- A model helicopter's main gear drives its rotor through a one-way roller clutch. The rollers pass torque but should not carry the gear; a bush on each side of them does.
- Inside: a hardened, ground sleeve of 16 mm, with a 0.9 mm long undercut below its shoulder.
- Outside: an aluminium hub, 32 mm in diameter, with a 21.97 mm bore.
- Along the axis, from the face of the gear below (z 0): rollers from 3.6 to 19.6, sleeve shoulder at 23.2. The hub runs from 0.6 to 22.6 and must not touch either face.
- Radial load: 105 N on each bush under power, when nothing slides. With the engine stopped the sleeve turns inside at about 1,750 rpm, nearly unloaded.
- The end faces carry the main gear's own weight.
- Little oil, some dust. 300 a year.

Sliding happens only when the rotor outruns the engine, and then with almost no load, so a plain bush is enough. Phosphor bronze runs well on hardened steel and stands poor oiling.

The length is 3.5 mm. Each bush then leaves 0.1 mm of float to the face it runs against, and stands 0.5 mm proud of the hub, so bronze and not aluminium takes the rubbing. The upper bush loses 0.8 mm of bearing length to the sleeve's undercut, so under power its pressure is 105 / (16 × 2.7) = 2.4 MPa.

The outside is 22 mm, 0.03 over the hub's bore, which holds it by a press. Of that 0.03 the hub gives about 0.019 and the bush 0.011, which closes the bore by about 0.012, so I turn the bore to 16.06 and end with some 0.05 mm of play on the sleeve. The outer edges have 0.3 mm chamfers at both ends, so the bush starts straight whichever way round it goes in.

The part in CadQuery (millimetres):

```python
"""Freewheel bush. One on each side of the rollers: they carry the main gear on the sleeve, and their faces take its weight. The press closes the bore by about 0.01. Drawn from its own end face: the lower bush starts 0.1 above the face of the gear below, the upper one 19.6."""

import cadquery as cq

LEAD = 0.3
SLEEVE_D = 16
FREEWHEEL = (16, 22, 16)
FREEWHEEL_BUSH = 3.5
BUSH_PLAY = 0.06

bore = SLEEVE_D + BUSH_PLAY
outside = FREEWHEEL[1]
length = FREEWHEEL_BUSH
edge = LEAD

result = (
    cq.Workplane("XY")
    .circle(outside / 2)
    .extrude(length)
    .faces("<Z or >Z")
    .edges()
    .chamfer(edge)
    .faces(">Z")
    .workplane()
    .hole(bore)
)
```
